When our pool cleaner runs into a wall at an angle, something must roll and steer it off before the hose end catches. That is your wheel.

It turns on the hose tube's axis, which leans forward at 45 degrees. The wheel's centre is 197 mm ahead of the head's middle. The tube, 37.4 mm across, ends 154 mm further up the axis, 306 mm ahead of the middle. For a wall that lies 30 degrees or more off straight ahead, the wheel has to touch before the tube's end.

The wheel runs on a plastic journal, 57.4 mm across and 5.4 long, between a lower shoulder 62.6 across and an upper brim 64 across. It must spin freely in sandy water.

Pulses throw it against the wall with 15 N at the rim, several times a second. It should give and spring back, and catch little water. Sun and chlorine; 50,000 a year.

Repeated knocks call for a plastic that bends and recovers, so the wheel is moulded in PP. It must be a UV-stabilised grade, since plain PP turns brittle in the sun.

The reach sets the diameter. At 30 degrees off the nose the tube's end reaches 265 + 15 = 280 mm from the middle. A wheel of 143 mm radius reaches 171 + 113 = 284 mm, so it touches first by 4 mm.

To catch little water it is open: an outer ring, an inner one 165 mm across, and three swept spokes that fork at the rim. The rings are ellipses about 7 × 4.8 mm, round enough to roll along a wall without scraping. Everything lies in one plane, so two plates parted in the middle form it.

The hub's bore is 58 mm, 0.3 mm clear of the journal all round, and 4.8 long, with 0.6 mm of end play. The sprue stands on a pad at 34 mm radius, outside the shoulder, so what is left of it can't rub. The 15 N knock has yet to be tested.

CAD program (build123d, mm):

```python
"""Deflector. The origin is the wheel's own centre, and z runs up the hose tube's axis."""

import math
from build123d import *

RUN_PLAY = 0.3  # where pieces turn or slide in sandy water
JOURNAL_R = 28.7
WHEEL_T = 4.4
WHEEL_HUB_R = 36
BEARING_R, BEARING_L = 32.5, 4.8
SPRUE_PAD_AT, SPRUE_PAD_R = 34, 2  # under the hub, outside the face that runs on the journal's lower shoulder
RINGS = [(139.3, 7, 4.8), (79.5, 6.4, 4.8)]  # radius, width, thickness
SPOKES = 3
SPOKE_BACK = [(33, 18), (44, 0.5), (63, -3.5), (82, -7.5), (103, -14), (124, -22), (139, -28)]  # radius, angle
SPOKE_FRONT = [(139, -54), (128, -47.5), (113, -38), (97, -27.5), (80, -20.5), (63, -17), (46, -18.5), (33, -42)]
SPOKE_EYE = [(141, -31.5), (128, -27.5), (117, -27.5), (114, -32), (121, -39), (141, -48)]


def polar(radius, angle):
    return radius * math.cos(math.radians(angle)), radius * math.sin(math.radians(angle))


def profile(points, plane=Plane.XZ, rounds=None):
    """A closed outline through points; rounds gives the radius of a corner by its index."""
    with BuildSketch(plane) as sketch:
        with BuildLine():
            Polyline(*points, close=True)
        make_face()
        for index, radius in (rounds or {}).items():
            fillet(sketch.vertices().sort_by_distance((*points[index], 0))[0], radius)
    return sketch.sketch


def pod(side):
    """A solid of revolution about z whose side runs through (radius, z)."""
    with BuildPart() as part:
        revolve(profile([(0, side[0][1]), *side, (0, side[-1][1])]), Axis.Z)
    return part.part


with BuildPart() as wheel:
    with BuildSketch():
        Circle(WHEEL_HUB_R)
        # Swept spokes, each forked round an eye at the rim
        with BuildSketch(mode=Mode.PRIVATE) as spoke:
            with BuildLine():
                back, front = Spline(*[polar(*p) for p in SPOKE_BACK]), Spline(*[polar(*p) for p in SPOKE_FRONT])
                RadiusArc(back @ 1, front @ 0, SPOKE_BACK[-1][0])
                Line(front @ 1, back @ 0)
            make_face()
            with BuildLine():
                eye = Spline(*[polar(*p) for p in SPOKE_EYE])
                RadiusArc(eye @ 0, eye @ 1, SPOKE_EYE[0][0])
            make_face(mode=Mode.SUBTRACT)
        with PolarLocations(0, SPOKES):
            add(spoke.sketch)
    extrude(amount=WHEEL_T / 2, both=True)
    # Plain bearing in the hub
    Cylinder(BEARING_R, BEARING_L)
    with Locations((SPRUE_PAD_AT, 0)):
        Cylinder(SPRUE_PAD_R, BEARING_L / 2, align=(Align.CENTER, Align.CENTER, Align.MAX))
    bore = JOURNAL_R + RUN_PLAY
    add(pod([(bore + 0.3, -BEARING_L / 2), (bore, 0.3 - BEARING_L / 2), (bore, BEARING_L / 2 - 0.3), (bore + 0.3, BEARING_L / 2)]), mode=Mode.SUBTRACT)
    with BuildSketch(Plane.XZ):
        for radius, width, thickness in RINGS:
            with Locations((radius, 0)):
                Ellipse(width / 2, thickness / 2)
    revolve(axis=Axis.Z)

result = wheel.part
```
